Sleeves and cords brush along a power strip's face, and a knocked breaker cuts eight servers. This piece prevents that, yet a finger must still work the handle.

- Datum, in mm: the breaker's centre; x to the right, height out from the face.
- The breaker's nose, 18 × 10, stands 2 out of the face, centred at x 4.7.
- Handle: 7 wide, pivoted at x 4.7, 4.5 behind the face. Its round tip, of radius 3, reaches 19 from the pivot. It swings 30° to each side; right is on.
- One M3 screw at x 26.2 fixes the breaker's right end and may pass through this piece. Another screw's head and washer, at x −26.2, must stay clear.
- A second breaker, with a guard of its own, sits 19.1 above.
- Two per product: 8,000 a year.

Only the on position needs shelter. There the handle's tip stands 16 cos 30° + 3 − 4.5 = 12.4 mm out of the face and reaches x 15.7. Two cheeks and an end wall surround it and rise to 13 mm, just above the tip. Toward the left the cheeks slope down and the end is open, so a finger can follow the handle as it swings off. Only about 4 mm is free beyond the tip, so this grip needs a trial.

The cheeks stand 15.2 mm apart inside, about 4 mm clear of the handle on each side. At 18.8 mm the base leaves 0.3 mm to the next guard.

The 2 mm base is as thick as the nose is proud. Its 18.4 x 10.4 mm window fits round the nose and stops the guard from turning, so the breaker's own right screw is enough to hold it. Flame-retardant PC-ABS, moulded with 1° draft and no undercuts, takes knocks without chipping.

The model, in OpenSCAD:

```openscad
// Handle guard. Lies on the face round a breaker's handle, so that nothing knocks it off.

$fn = 96;

PLAY = 0.8;
BREAKER_SCREW = 26.2;
M3_CLEAR = 3.4;
HANDLE_X = 4.7;
NOSE_W = 18;
NOSE_H = 10;
GUARD_X = [-15.3, 31];
GUARD_H = 18.8;
GUARD_T = 2;
GUARD_WALL = 1.5;
GUARD_RISE = 11;
CHEEK_X = [3, 21];
EPS = 0.01;

// A block given by its edges at z = 0. Its sides lean in by taper degrees,
// and go on below z = 0 by sink.
module block(xs, ys, h, taper, sink = 0) {
    size = [xs[1] - xs[0], ys[1] - ys[0]];
    foot = size + 2 * sink * tan(taper) * [1, 1];
    head = size - 2 * h * tan(taper) * [1, 1];
    translate([(xs[0] + xs[1]) / 2, (ys[0] + ys[1]) / 2, -sink])
        linear_extrude(height = h + sink, scale = [head[0] / foot[0], head[1] / foot[1]])
            square(foot, center = true);
}

// The same with rounded upright edges, of the given radius at z = 0.
module rounded_block(xs, ys, radius, h, taper, sink = 0) {
    hull()
        for (x = [xs[0] + radius, xs[1] - radius], y = [ys[0] + radius, ys[1] - radius])
            translate([x, y, -sink])
                cylinder(
                    h = h + sink,
                    r1 = radius + sink * tan(taper),
                    r2 = radius - h * tan(taper)
                );
}

module plate() {
    rounded_block(GUARD_X, [-GUARD_H / 2, GUARD_H / 2], 0.5, GUARD_T, taper = 1);
}

module cheeks() {
    translate([0, 0, GUARD_T])
        block(CHEEK_X, [0.3 - GUARD_H / 2, GUARD_H / 2 - 0.3], GUARD_RISE, taper = 1, sink = EPS);
}

module pocket() {
    translate([0, 0, GUARD_T])
        rounded_block(
            [0, CHEEK_X[1] - GUARD_WALL],
            [0.3 + GUARD_WALL - GUARD_H / 2, GUARD_H / 2 - GUARD_WALL - 0.3],
            0.6, GUARD_RISE + EPS, taper = -1, sink = 2 * EPS
        );
}

// the cheeks slope down toward the handle
module slope() {
    rotate([90, 0, 0])
        linear_extrude(height = 2 * GUARD_H, center = true)
            polygon([
                [CHEEK_X[0], GUARD_T + 1],
                [CHEEK_X[0] + 9, GUARD_T + GUARD_RISE],
                [CHEEK_X[0] + 9, GUARD_T + GUARD_RISE + EPS],
                [CHEEK_X[0], GUARD_T + GUARD_RISE + EPS]
            ]);
}

module openings() {
    translate([0, 0, -EPS])
        linear_extrude(height = GUARD_T + 2 * EPS) {
            translate([HANDLE_X, 0])
                square([NOSE_W + PLAY / 2, NOSE_H + PLAY / 2], center = true);
            translate([BREAKER_SCREW, 0])
                circle(d = M3_CLEAR);
        }
}

// a groove 0.2 deep, not a split, runs from the left end to the nose's window
module seam() {
    translate([GUARD_X[0], -0.2, GUARD_T - 0.2])
        cube([-GUARD_X[0], 0.4, 0.2 + EPS]);
}

difference() {
    union() {
        plate();
        difference() {
            cheeks();
            pocket();
            slope();
        }
    }
    openings();
    seam();
}
```
